Anyone who opens the switchgear must be warned before reaching further in. Ten signs go into each cabinet, 4,000 a year: one inside each of four doors, and one on each of six lift-off insulating panels.

The smallest field is on the panels that guard the fuses. These slide into side rails that leave 195 mm of width uncovered. The surfaces are flat: powder-coated steel on the doors, glass-polyester laminate on the panels.

The signs sit near conductors at up to 17 kV, so they must not conduct. Expect damp, summer heat behind steel doors, and gloved hands. Text must be readable at arm's length, and the sign must stay in place.

Beside live parts a metal plate is out, and screws would pierce the panels. A self-adhesive polyester film, 0.2 mm thick, insulates, stands damp and sticks to both surfaces.

The size is 178 × 127 mm. On the narrowest panel that leaves over 8 mm to the rail on either side, so the rails never scrape the film as the panel slides in.

Corners are rounded to 6 mm, because a sharp corner is where a glove starts to lift a label. One outline for all ten places means one steel-rule die and one printed stock.

The part in OpenSCAD (millimetres):

```openscad
// Danger sign.

$fn = 96;

SIGN = [178, 127, 0.2];

module rect(width, height, radius) {
    offset(r = radius)
        square([width - 2 * radius, height - 2 * radius], center = true);
}

module plaque(width, height, t, radius) {
    rotate([90, 0, 0])
        linear_extrude(height = t)
            rect(width, height, radius);
}

plaque(SIGN[0], SIGN[1], SIGN[2], 6);
```
